People walk behind a weight tower in a gym, and a guard must keep their hands out of the moving plates. One person fits it. The tower's opening is 415 wide between two steel posts, above a sill whose top is the datum. Six brackets with M6 threads stand 25.5 in from each post at heights of 65, 625 and 1225, all in one plane, and the plates pass 14 in front of that plane. A cover above begins at 1257. The room runs from 15 to 35 °C, and the guard is wiped daily with disinfectant. One per machine, 300 machines a year.

One person has to hold the guard while driving the screws, so it should be light. I choose 4 mm acrylic, laser-cut to 399 x 1235 with corners of 5 mm radius. It weighs about 2.3 kg, against 11.6 kg in 3 mm steel. Alcohol can craze acrylic, so the disinfectant has to be free of it.

It stops 8 mm short of both posts and of the sill, and 14 mm below the cover. These gaps let it go in easily and are too narrow for a hand.

Heat decides the holes. Acrylic grows by about 58 millionths per degree more than the steel behind it. Over the 1160 mm between the lowest and highest screws, a change of 20 degrees makes 1.3 mm. Holes of 8 mm round M6 screws give 1 mm each way at each end, 2 mm in all, so the sheet can move without cracking at a screw. The holes lie 17.5 mm in from the side edges.

CAD program (FreeCAD, mm):

```python
"""Shroud. y is the height above the floor, and the sill's top lies at y = 115; x starts at the outer face of one post, which is 50 wide."""

import FreeCAD as App
import Part
from FreeCAD import Vector

THIN = 50
WIDE = 100
RIVET_HEAD = 1.5
FOOT_H = 15
TOWER_L = 515
SILL_TOP = FOOT_H + WIDE
SHROUD_T, SHROUD_GAP, SHROUD_TOP = 4, 8, 1358
CLIP_HOLES = (27, 24)
CLIP_Z = (180, 740, 1340)

CLIP_TIP = THIN + RIVET_HEAD + CLIP_HOLES[1]
SHROUD_CLIPS = [(u, z) for u in (CLIP_TIP, TOWER_L - CLIP_TIP) for z in CLIP_Z]

sheet = Part.makeBox(
    TOWER_L - 2 * (THIN + SHROUD_GAP),
    SHROUD_TOP - SILL_TOP - SHROUD_GAP,
    SHROUD_T,
    Vector(THIN + SHROUD_GAP, SILL_TOP + SHROUD_GAP, 0),
)
corners = [e for e in sheet.Edges if e.BoundBox.ZLength > SHROUD_T / 2]
sheet = sheet.makeFillet(5, corners)
holes = [Part.makeCylinder(4, SHROUD_T + 2, Vector(u, z, -1)) for u, z in SHROUD_CLIPS]
sheet = sheet.cut(holes)

result = sheet
Part.show(result)
```
